- Carries a thin removable side cover at a fixed distance from a reel tower's side plate.
- Plate's outer face at x 131, cover's inner face at x 220.8.
- Two places on the plate, at y 470, z 362 and z 1298. The plate there is a strip, 45 mm high at the lower place and 42 mm at the upper, and the stand's foot must lie on it.
- The cover has a 6.6 mm hole at each place. It comes off for chain service, from outside and with one tool.
- Someone may lean on the cover: allow 300 N across the outer end.
- Splashed with spray liquid.
- 80 a year.

The gap from plate to cover is 89.8 mm, and that is the stand's length. I take 16 mm round S235 bar, saw it, face both ends and tap one. The plain end is welded to the plate, so nothing turns when the cover screw is undone.

A lean of 300 N at the outer end puts 27 N·m on the foot. The solid 16 mm section there has a modulus of 402 mm³, which gives 67 MPa. The foot also leaves ample room for a weld all round on the 42 mm strip.

The outer end has an M6 thread 16 mm deep, matching the hole in the cover. A 1 mm chamfer takes the sharp edge off where the thin sheet rests on it. The thread is masked when the tower is powder coated. That leaves it bare to the spray liquid, so it is greased each time before the cover screw goes in, or it would rust and seize.

The part in CadQuery (millimetres):

```python
"""Right stand, drawn upright: z 0 is its foot on the plate's outer face (x 131), and z runs out to the cover."""

import cadquery as cq

PITCH = {3: 0.5, 4: 0.7, 5: 0.8, 6: 1, 8: 1.25, 10: 1.5, 12: 1.75, 14: 2}
PLATE_T = 5
RIGHT_PLATE_X = 126
COVER_POST_D = 16
ROD_TAP = 16
COVER_T = 1.2
COVER_HALF = 222


def drill_blind(d, depth, top):
    """Blind tapped hole down from z top, with the core hole and drill point that lie under the thread."""
    core = d - PITCH[d]
    core_end = top - depth - 3 * PITCH[d]
    return (
        cq.Workplane("XZ")
        .moveTo(0, top)
        .lineTo(d / 2, top)
        .lineTo(d / 2, top - depth)
        .lineTo(core / 2, top - depth)
        .lineTo(core / 2, core_end)
        .lineTo(0, core_end - 0.3 * core)
        .close()
        .revolve(360, (0, 0), (0, 1))
    )


RIGHT_STAND = COVER_HALF - COVER_T - RIGHT_PLATE_X - PLATE_T
length = RIGHT_STAND

stand = (
    cq.Workplane("XY")
    .circle(COVER_POST_D / 2)
    .extrude(length)
    .faces(">Z")
    .edges()
    .chamfer(1)
    .cut(drill_blind(6, ROD_TAP, length))
)

result = stand
```
